- One upright wall of a robot's turning turret. It carries the drive that moves the forearm.
- Positions are forward of the swivel axis and above the hall floor.
- Below: the turret's floor plate, top face at 558 mm, front edge 305 mm forward.
- Drive housing, on the outside: its axis is 350 mm forward and 1,460 mm high. Its flat pad is about 400 mm wide, from 1,115 to 1,290 mm high.
- The housing has holes for ten M12: 155 mm either side of the axis at heights 1,260, 1,202 and 1,144, and 50 mm either side at 1,202 and 1,144. Two 12 mm dowels sit 102 mm either side at 1,173.
- The opposite wall is 324 mm away, face to face. Cross plates join the two.
- Motor cables leave through a 50 mm grommet, 100 mm forward, 1,215 mm high.
- Four clamps hold these cables and the turning drive's on the inner face. Two take an M8 screw each, 230 mm forward at 636.5 mm high and 70 mm forward at 730 mm; two take an M6 each, 74 mm forward at 890 and 970 mm.
- A squeezed buffer bulges into the wall's plane above 1,260 mm from 412 to 466 mm forward, and behind that above a line rising to 1,290 mm at 381 mm forward.
- Loads: up to 7,840 Nm from the drive, and up to about 78 kN from a stop block on the inner face, 18 mm forward and 1,070 to 1,160 mm high.
- Needed: 200 a year.

A flat wall with a precise seat is quickest as laser-cut plate. S235 welds readily to the floor and cross plates.

The plate is 15 mm thick. Welding will pull it, so the housing's seat is finished only afterwards: 2 mm comes off the outer face above 1,104 mm, from the front edge back to 138 mm forward, which leaves 13 mm for the M12 threads, a little over one diameter. Threads and dowel holes are made in that same faced area, so the drive's axis does not depend on the weld.

The front edge stands 555 mm forward, in line with the housing's edge, and runs back at the bottom to the floor's front. The rear edge slopes in toward the top. A notch in the top edge, down to 1,256 mm, gives the squeezed buffer its room. The grommet's hole is cut with the outline; the small threads for cable clamps follow after welding.

CAD program (FreeCAD, mm):

```python
"""The turret's wall on the forearm drive's side, drawn lying flat.

x runs to the rear from the swivel axis, so that places forward of it are negative; y is the height above the hall floor; z runs outward from the inner face.
"""

import math
import FreeCAD as App
import Part
from FreeCAD import Vector


def grid(xs, ys):
    return [(x, y) for x in xs for y in ys]


def both(*values):
    return [s * v for v in values for s in (-1, 1)]


SHOULDER = (-350, 1460)
DOWEL_TIGHT = 0.03
FACED = 2  # milled off the seats of pedestal and turret once they are welded
SWIVEL_GEAR_FLANGE = (41, 71)  # from, to
POWER_LEVEL = 622
TWIN_WAY = 14.5
FOOT_T = 30
DRUM_H = 352
RING_Z = FOOT_T + DRUM_H
RING_T = 30
RING_FACE = RING_Z + RING_T
RING_TOP = RING_FACE - FACED  # faced top of the pedestal, under the turret
DECK_SEAT = -16
SWIVEL_Z = RING_TOP + DECK_SEAT
TABLE_Z = SWIVEL_Z + SWIVEL_GEAR_FLANGE[1]
TABLE_H = 75
TABLE_TOP = TABLE_Z + TABLE_H
FLOOR_T = 20
FLOOR_FRONT = -305
FLOOR_Z = TABLE_TOP - FACED
FLOOR_TOP = FLOOR_Z + FLOOR_T
SIDE_T = 15
SIDE_TOP = 1290
SIDE_FRONT = -555
SIDE_REAR = [(228, FLOOR_TOP), (228, 690, 20), (160, 770, 40), (70, 1110, 40), (20, SIDE_TOP, 20)]
SIDE_NOSE = [(SIDE_FRONT, SIDE_TOP, 5), (SIDE_FRONT, 608, 15), (FLOOR_FRONT, FLOOR_Z), (FLOOR_FRONT, FLOOR_TOP)]
SEAT_Z = 1104
SEAT_CORNER = 25
NEAR_SEAT_TO = -138
BUFFER_NOTCH = [(-378, SIDE_TOP), (-411, 1256, 5), (-470, 1256, 10), (-470, SIDE_TOP, 5)]  # in both walls, where squeezed buffers bulge
GROMMET_HOLE = 50
NEAR_GROMMET = (-100, 1215)
CLAMP_SCREW_AT = 26
NEAR_CLAMPS = [(NEAR_GROMMET[0], 890), (NEAR_GROMMET[0], 970)]
SIDE_TWIN = (-230, POWER_LEVEL + TWIN_WAY)
CRANK_TWIN = (-70, 730)
HOUSING_BOLTS = grid(both(155), (-200, -258, -316)) + grid(both(50), (-258, -316))
HOUSING_DOWELS = grid(both(102), [-287])


def seat_holes(about, bolts, dowels):
    """Threads and dowel holes in a faced seat of the turret's sides."""
    return [(d, [(about[0] + x, about[1] + y) for x, y in places]) for d, places in ((12, bolts), (12 - DOWEL_TIGHT, dowels))]


# diameter and places of the through holes; threads are drawn at the major diameter
NEAR_SIDE_HOLES = [*seat_holes(SHOULDER, HOUSING_BOLTS, HOUSING_DOWELS), (8, [SIDE_TWIN, CRANK_TWIN]),
                   (6, [(x + CLAMP_SCREW_AT, y) for x, y in NEAR_CLAMPS])]


def outline(points, z=0):
    """The face inside a polygon whose corners may carry a radius."""
    corners = [Vector(p[0], p[1], z) for p in points]
    turns = []
    for i, (x, y, *radius) in enumerate(points):
        corner = corners[i]
        if radius:
            r = radius[0]
            back = (corners[i - 1] - corner).normalize()
            ahead = (corners[(i + 1) % len(corners)] - corner).normalize()
            half = back.getAngle(ahead) / 2
            inward = (back + ahead).normalize()
            reach = r / math.tan(half)
            turns.append((corner + back * reach, corner + inward * (r / math.sin(half) - r), corner + ahead * reach))
        else:
            turns.append((corner, None, corner))
    edges = []
    for (start, middle, end), following in zip(turns, turns[1:] + turns[:1]):
        if middle is not None:
            edges.append(Part.Arc(start, middle, end).toShape())
        edges.append(Part.LineSegment(end, following[0]).toShape())
    return Part.Face(Part.Wire(edges))


def bore(d, at):
    """Upright cylinders through the wall's thickness."""
    return [Part.makeCylinder(d / 2, SIDE_T, Vector(x, y, 0)) for x, y in at]


blank = outline([*SIDE_REAR, *BUFFER_NOTCH, *SIDE_NOSE]).extrude(Vector(0, 0, SIDE_T))

front, top = SIDE_FRONT - 1, SIDE_TOP + 1
seat = outline([(front, SEAT_Z), (NEAR_SEAT_TO, SEAT_Z, SEAT_CORNER), (NEAR_SEAT_TO, top), (front, top)], SIDE_T - FACED).extrude(Vector(0, 0, FACED))

holes = bore(GROMMET_HOLE, [NEAR_GROMMET])
for d, at in NEAR_SIDE_HOLES:
    holes += bore(d, at)

result = blank.cut(seat).cut(holes).removeSplitter()
Part.show(result)
```
